- A transceiver chip gives off 0.5 W inside a closed metal case with no air flow. This part carries that heat to the case's roof.
- Chip: top face 5 x 5 mm, soldered to a board.
- Roof: a pocket 5.4 mm square and 0.6 mm deep, over the chip. Its floor is 1.6 mm above the chip's top; casting, board and solder let that vary by ±0.2 mm.
- The temperature drop from chip to roof should be 15 K at most.
- It has to stay in touch with both faces over the whole tolerance, without loading the solder joints hard, and stay in place while the case is closed upside down.
- Case up to 70 °C. One per module, 300,000 a year.

A gap that varies by 0.4 mm in all rules out a hard spacer, so I use soft silicone sheet with a ceramic filler, at 3 W/mK. It is die-cut, which suits a flat square with 0.5 corner radii.

At 2.0 thick it is squeezed by 0.4 in the nominal gap, or 20 per cent. Over the gap's tolerance that becomes 10 to 30 per cent. But the sheet varies too: it is commonly sold to ±10 per cent, and at 1.8 thick it would have no squeeze left in a gap of 1.8. So it must be ordered at 2.0 ±0.1, and gauged on arrival. The squeeze is then 0.1 at the least and 0.7 at the most, or 5 to 33 per cent: always in touch, never crushed.

It covers the chip's 5 x 5 face but for the rounded corners. The drop through it is 0.5 x 0.0016/(3 x 0.000025) = 11 K, and 12 K in the widest gap of 1.8, under the 15 allowed before the contact faces add their share. The square enters the 5.4 pocket with 0.2 to spare all round, and the pocket keeps it from wandering as the case closes.

The part in FreeCAD (millimetres):

```python
"""Thermal pad."""

import FreeCAD as App
import Part
from FreeCAD import Vector

CORNER_R = 0.5
CHIP = 5
PAD_T = 2

pad = Part.makeBox(CHIP, CHIP, PAD_T, Vector(-CHIP / 2, -CHIP / 2, 0))
vertical = [
    e for e in pad.Edges
    if abs(e.Vertexes[0].Z - e.Vertexes[1].Z) > PAD_T / 2
]
result = pad.makeFillet(CORNER_R, vertical)

Part.show(result)
```
